On a 4.1 kg robot the right wheel's gear case is also its suspension arm. This part closes the case outboard and carries the upper stop. Datum: wheel axis; u ahead, v up, w outboard from the arm's inner face, in mm.

- Case: open at w 10.5, round gears at (0, 0), (18.1, 6.6) and (32.2, 11.5) and a pinion at (43, 22) ending at w 5.5. Gears reach w 14.5. Inside, the rim is a band round circles of radius 16.1, 13.3, 13.3 and 11 at these four places; its wall is 1.5 thick.
- Case posts with 1.75 holes: (-13, 14), (20, -11.9), (15.8, 26.5).
- Gear pins, 2 diameter, end at w 15.9 at (18.1, 6.6) and at w 14.9 at (32.2, 11.5).
- Pivot pin, 4 diameter: (51, 6).
- A fixed plate, w 17.2 to 20.2, has a 9.6 wide arc slot about the pivot. With the wheel up, its end meets the arm at (17.5, 17).
- Worst load there: 58 N, plus knocks.
- Greased gears, dust outside; 300,000 a year.

The cover has three jobs: keep dust out, hold the outer ends of the gear pins, and carry the robot on its stop. Glass-filled PA6 is stiff enough to keep the gears' distances and tough enough for the knocks. Moulding gives all the bosses in one shot, parted at the joint face.

The stop is a 9 mm peg that reaches through the plate's full 3 mm. It is hollow inside to avoid a sink mark, with walls of 2.1 mm. The 58 N acts about 2.2 mm from the cover's face and bends it to only 2 MPa. The 1.6 mm face that it stands on is the weak spot: 58 N at 3 mm from the middle of that face is 174 N mm, and spread round the peg's foot it gives about 6 × 174 / (π × 4.5 × 1.6²) = 29 MPa. Damp glass-filled PA6 breaks near 100 MPa, so knocks may reach about three times the 58 N.

The shell's face is 1.6 mm thick and its side wall 1.5 mm, thinned to 0.8 mm beside the screws' heads. Blind bosses take the two gear pins, so the pins can't wander out. A 2.6 mm post ends 0.4 mm from the pinion and keeps it on its shaft. A web 2 mm thick runs to the pivot, whose 4.2 mm hole turns freely on the pin. The screws' heads sit in recesses.

The model, in build123d:

```python
"""Right arm cover."""

from functools import cache
from math import acos, atan2, cos, degrees, dist, radians, sin, tan
from build123d import *

WALL = 2
THIN = 1.6
DRAFT = 1
SMALL_CLEAR = 2.4
SMALL_BOSS = 4.6
PINION, FIRST_WHEEL, FIRST_PINION = (0.5, 12, 0.3), (0.5, 48, -0.3), (0.5, 12, 0.3)
SECOND_WHEEL, SECOND_PINION = (0.5, 48, -0.3), (0.7, 13, 0.3)
OUTPUT = (0.7, 42, -0.3)
PIN_HOLE = 2.05
SHORT_PIN = 14
ARM_PIN_FEET = (1.9, 0.9)
WHEEL_MOTOR = (43, 22)
ARM_PIVOT = (51, 6)
ARM_SPLIT, ARM_TOP = 10.5, 16.5
ARM_STOP = (17.5, 17)
STOP_D = 9
HOUSING_W = (-26, 17.2)
PLATE_T = 3


class Via(tuple):
    """A point that an arc passes between two corners of an outline."""


def polar(r, angle, centre=(0, 0)):
    return centre[0] + r * cos(radians(angle)), centre[1] + r * sin(radians(angle))


def heading(a, b):
    return degrees(atan2(b[1] - a[1], b[0] - a[0]))


def facing_up(wire):
    face = Face(wire)
    return face if face.normal_at().Z > 0 else Face(Wire([e.reversed() for e in wire.order_edges()[::-1]]))


def outline(*points):
    """A flat outline through corners (x, y) or (x, y, radius)."""
    edges, ring = [], [*points, points[0]]
    for k, point in enumerate(points):
        if isinstance(point, Via):
            edges.append(Edge.make_three_point_arc(ring[k - 1][:2], tuple(point), ring[k + 1][:2]))
        elif not isinstance(ring[k + 1], Via):
            edges.append(Edge.make_line(point[:2], ring[k + 1][:2]))
    face = Face(Wire(edges))
    for x, y, radius in (p for p in points if len(p) == 3 and p[2] > 0):
        face = face.fillet_2d(radius, [face.vertices().sort_by_distance((x, y, 0))[0]])
    return facing_up(face.outer_wire())


def disc(radius, at=(0, 0)):
    return Pos(*at) * Face(Wire.make_circle(radius))


def hull(circles, grow=0):
    """The outline of a band laid round circles (centre, radius)."""
    reach = lambda c, angle: c[0][0] * cos(radians(angle)) + c[0][1] * sin(radians(angle)) + c[1]
    met = [max(circles, key=lambda c: reach(c, angle / 2)) for angle in range(720)]
    met = [c for c, before in zip(met, met[-1:] + met) if c != before]
    leave = [heading(a[0], b[0]) - degrees(acos((a[1] - b[1]) / dist(a[0], b[0]))) for a, b in zip(met, met[1:] + met)]
    points = []
    for (centre, r), start, end in zip(met, leave[-1:] + leave, leave):
        points += [polar(r + grow, start, centre), Via(polar(r + grow, start + (end - start) % 360 / 2, centre)), polar(r + grow, end, centre)]
    return outline(*points)


def rise(outlines, z0, z1, draft=0, mode=Mode.ADD, on=Plane.XY):
    """Extrudes outlines from z0 to z1 of a plane; with draft they narrow toward z1."""
    faces = [on.location * Pos(0, 0, z0) * (face if z1 > z0 else -face) for face in (outlines if isinstance(outlines, list) else [outlines])]
    return extrude(faces, amount=abs(z1 - z0), taper=draft, mode=mode)


def sink(outlines, z0, z1, draft=0, on=Plane.XY):
    return rise(outlines, z0, z1, draft, Mode.SUBTRACT, on)


def turned(profile, places=((0, 0),), mode=Mode.ADD):
    """Revolves a profile of (r, z) about an upright axis at each place."""
    solid = revolve(Plane.XZ.location * outline(*profile), Axis.Z, mode=Mode.PRIVATE)
    if mode == Mode.PRIVATE:
        return Pos(*places[0]) * solid
    return add([Pos(*place) * solid for place in places], mode=mode)


def post(places, d, z0, z1, draft=0.6, mode=Mode.ADD):
    """Round posts from z0, of diameter d at their free end z1."""
    return turned([(0, z0), (d / 2 + abs(z1 - z0) * tan(radians(draft)), z0), (d / 2, z1), (0, z1)], places, mode)


def bore(places, d, z0, z1, draft=0):
    return post(places, d, z0, z1, draft, Mode.SUBTRACT)


def pilot(places, d, z0, z1, draft=0):
    """Cored holes for screws and pins, with a lead-in at their mouth z0."""
    lead = 0.3 if z1 > z0 else -0.3
    return turned([(0, z0), (d / 2 + 0.3, z0), (d / 2, z0 + lead), (d / 2 - abs(z1 - z0) * tan(radians(draft)), z1), (0, z1)], places, Mode.SUBTRACT)


def centres(a, b):
    return a[0] * (a[1] + b[1]) / 2


def meet(a, reach_a, b, reach_b, side=1):
    """The point at given distances from a and b, left (1) or right (-1) of the way from a to b."""
    d = dist(a, b)
    return polar(reach_a, heading(a, b) + side * degrees(acos((reach_a**2 + d**2 - reach_b**2) / (2 * reach_a * d))), a)


def in_mesh(turn, gear, at, mate, mate_at):
    """How far the mate is turned when its teeth lie in those of a gear that is turned by turn."""
    line = heading(at, mate_at)
    return line + 180 + 180 / mate[1] - (turn - line) * gear[1] / mate[1]


def train(output, second_angle, motor, side):
    """Places and turns of second gear, first gear and motor pinion, behind an output gear at the origin."""
    second = polar(centres(output, SECOND_PINION), second_angle)
    first = meet(second, centres(SECOND_WHEEL, FIRST_PINION), motor, centres(FIRST_WHEEL, PINION), side)
    second_turn = in_mesh(0, output, (0, 0), SECOND_PINION, second)
    first_turn = in_mesh(second_turn, SECOND_WHEEL, second, FIRST_PINION, first)
    return (second, second_turn), (first, first_turn), (motor, in_mesh(first_turn, FIRST_WHEEL, first, PINION, motor))


WHEEL_TRAIN = train(OUTPUT, 20, WHEEL_MOTOR, -1)


def gear_room(gears, output_r, motor_r, more=()):
    (second, _), (first, _), (motor, _) = gears
    return [((0, 0), output_r), (second, 13.1), (first, 13.1), (motor, motor_r), *more]


def beside(room, *near):
    """Places for screws that lie against the outside of a gear room's wall."""
    line = hull(room, 3.2).outer_wire()
    return [tuple(line.closest_points(Vector(*place))[0])[:2] for place in near]


def arm_room():
    return gear_room(WHEEL_TRAIN, 15.9, 10.8)


ARM_SCREWS = beside(arm_room(), (-13, 14), (20, -12), (16, 26))


@cache
def arm_cover():
    (second, _), (first, _), (motor, _) = WHEEL_TRAIN
    with BuildPart() as cover:
        rise(hull(arm_room(), THIN + 0.1), ARM_SPLIT, ARM_TOP, DRAFT)
        rise([disc(SMALL_BOSS / 2 + 0.2, place) for place in ARM_SCREWS], ARM_SPLIT, ARM_SPLIT + THIN)
        rise(hull([(ARM_PIVOT, 4.2), (motor, 8), (first, 8)]), ARM_SPLIT, ARM_SPLIT + WALL)
        post([ARM_PIVOT], 8, ARM_SPLIT, HOUSING_W[1] - 0.3)
        post([ARM_STOP], STOP_D, ARM_TOP, HOUSING_W[1] + PLATE_T)  # carries the robot, against the end of the plate's arc
        sink(hull(arm_room(), 0.2), ARM_SPLIT, ARM_TOP - THIN, DRAFT)
        bore([ARM_STOP], STOP_D - 4.2, ARM_TOP - THIN, HOUSING_W[1] + PLATE_T - THIN, DRAFT)
        post([second], 4.2, ARM_TOP, HOUSING_W[1] - 0.3)
        post([motor], 2.6, ARM_TOP - THIN, 5.9)  # keeps the pinion on
        for place, mouth, foot in zip((second, first), (14.65, 9.45), ARM_PIN_FEET):
            post([place], 4.2, ARM_TOP - THIN, mouth)
            pilot([place], PIN_HOLE, mouth, foot + SHORT_PIN + 0.1)
        bore(ARM_SCREWS, SMALL_CLEAR, ARM_SPLIT, ARM_SPLIT + THIN)
        bore(ARM_SCREWS, 4.5, ARM_TOP, ARM_SPLIT + THIN, DRAFT)
        pilot([ARM_PIVOT], 4.2, ARM_SPLIT, HOUSING_W[1])
    return cover.part


part = arm_cover()
side = 1

result = part if side > 0 else mirror(part, Plane.XZ, mode=Mode.PRIVATE)
```
